Fingers must stay out of a lifting mechanism that users want to see. This see-through cover closes it from the rear and above. Datum: the mechanism's middle X = 0, its frame's rear face Y = 0, bench Z = 0.

- The frame's two uprights stand at X = ±89.5 to ±99.5, up to Z = 261. Hook-and-loop tape on their rear faces, 1.5 mm thick as mated and from Z = 172 to 249, holds the cover; it pulls off by hand.
- At the front it slips inside a shell: X = ±189.3 and Z = 298 at Y = 59. The shell's top is cut away within X = ±141, as far as Y = 60.
- An arm leaves through both sides, forward of Y = 11 and below Z = 207.
- The deck behind is at Z = 171 and ends at X = -3.5. Its front edge is at Y = -10; only from X = -87 to -7 does it run on under the frame. To the right of it there is only a housing, with its top at Z = 100 and its rear face at Y = -10. The arm's gripper passes over this housing, below Z = 160 and as far back as Y = -7.5.
- On the deck, a plate magazine reaches Y = -8. It must be lifted off before the cover can be pulled off to the rear.
- It gets leaned on and knocked.
- 150 a year.

One clear, tough skin with curves in two directions: that is vacuum-formed PETG. The tool is cheap enough for 150 a year. The wall is 2 mm, with 3 degrees of draft, so the part is widest at its front edge.

Three masses make up the shape. The shoulders, X = ±189 and up to Z = 297, slip under the shell. Between them a dome, X = ±132, rises to Z = 306 through the cut in the shell's top, with 9 mm to spare on each side. At the rear, a shallow pad stands out by 3 mm over the frame. Its inner face lies 1.5 mm behind the uprights, which is just what the tape needs. Its outer face is at Y = -3.5, clear of the magazine.

The sides are cut away forward of Y = 10 and below Z = 209 for the arm. The lower edge is at Z = 172, 1 mm above the deck. Right of the deck, however, it hangs 72 mm above the housing, and a hand gets in under it to the lifting mechanism. The cover can't reach further down, since the gripper passes there. The housing's designer is therefore asked for a screen that closes this gap: 2 mm steel sheet, screwed to the housing's rear face, from X = 0 to 187 and up to Z = 171. It clears the gripper by 2.5 mm. Standing 71 mm above the housing, it bends by about 0.5 mm when its top edge is pushed with 100 N; clear plastic as thick would touch the gripper at about 6 N. Its top edge is folded forward to Y = -1, above the gripper, so that no fingertip gets in between screen and cover, and the cover still slides off above it. Left of X = -87, the deck stops up to 9.5 mm short of the cover, and a fingertip gets down to the gripper there: the deck's designer is asked to bring its whole front edge forward to Y = -1, above the gripper. Between deck and screen, only 3.5 mm then stay open. A hand can also reach in through the arm's openings in the sides, which must stay; the shell's designer is asked for a label above each, 25 mm high, that warns of crushed hands. Two 3 mm holes are drilled through the rear at X = ±133. The model below is of the cover alone, whose lower edge passes 1 mm above screen and deck. It doesn't keep hands out without them: the machine must not run until the screen is in place, the deck's front edge reaches Y = -1 and the openings are labelled.

The part in CadQuery (millimetres):

```python
"""Guard. Y = 353 here is the frame's rear face, the brief's Y = 0; X and Z are the brief's."""

import math
import cadquery as cq

SIDES = (-1, 1)
BASE_L = 343
ARCH_REAR = 364
SHELL_ARCH = 620
WING_LOW = 207
GUARD_WALL, GUARD_REAR, GUARD_FRONT, GUARD_LOW, GUARD_DRAFT, GUARD_EDGE = 2, 352.5, 412, 172, 3, 8
GUARD_HALF, GUARD_APEX, DOME_HALF, DOME_APEX, BULGE, BULGE_HALF, BULGE_APEX = 189, 297, 132, 306, 3, 107, 279
GUARD_HOLE_X, GUARD_HOLE_Z, GUARD_HOLE_D = 133, 268, 3


def arch(y, half, apex, radius, low, corner):
    """An upright outline at y: arched on top, with straight sides."""
    shoulder = apex - radius + math.sqrt(radius**2 - half**2)
    outline = (
        cq.Workplane("XZ", origin=(0, y, 0))
        .moveTo(-half, low)
        .lineTo(half, low)
        .lineTo(half, shoulder)
        .threePointArc((0, apex), (-half, shoulder))
        .close()
        .val()
    )
    return outline.fillet2D(corner, outline.Vertices())


def guard_lump(half, apex, rear, edge, inset):
    """One arched mass of the guard; its sizes hold at the front edge."""
    draft = math.tan(math.radians(GUARD_DRAFT))
    outlines = [
        arch(
            GUARD_FRONT + y,
            half - inset + y * draft,
            apex - inset + y * draft,
            SHELL_ARCH - inset,
            GUARD_LOW - 30 + inset - y * draft,
            edge + 2 - inset,
        )
        for y in (rear + inset - GUARD_FRONT, 10)
    ]
    lump = cq.Workplane(obj=cq.Solid.makeLoft(outlines, True))
    return lump.faces("<Y").edges().fillet(edge - inset)


def guard_body(inset):
    """The guard as a solid, inset from its outside: shoulders under the shell, a dome between them, and a pad over the frame's rear."""
    return (
        guard_lump(GUARD_HALF, GUARD_APEX, GUARD_REAR, GUARD_EDGE, inset)
        .union(guard_lump(DOME_HALF, DOME_APEX, GUARD_REAR + 2, GUARD_EDGE + 3, inset))
        .union(guard_lump(BULGE_HALF, BULGE_APEX, GUARD_REAR - BULGE, GUARD_EDGE - 3, inset))
    )


GUARD_PORT_Y = ARCH_REAR - 1

limits = (
    cq.Workplane("XY")
    .box(500, GUARD_FRONT - BASE_L, DOME_APEX + 1 - GUARD_LOW, centered=(True, False, False))
    .translate((0, BASE_L, GUARD_LOW))
)

# the arm goes out through either side
port = (
    cq.Workplane("XY")
    .box(500, 2 * (GUARD_FRONT - GUARD_PORT_Y), 2 * (WING_LOW + 2 - GUARD_LOW))
    .edges("|X")
    .fillet(6)
    .translate((0, GUARD_FRONT, GUARD_LOW))
)

holes = (
    cq.Workplane("XZ", origin=(0, GUARD_REAR - 1, 0))
    .pushPoints([(s * GUARD_HOLE_X, GUARD_HOLE_Z) for s in SIDES])
    .circle(GUARD_HOLE_D / 2)
    .extrude(-(GUARD_WALL + 2))
)

result = guard_body(0).cut(guard_body(GUARD_WALL)).intersect(limits).cut(port).cut(holes)
```
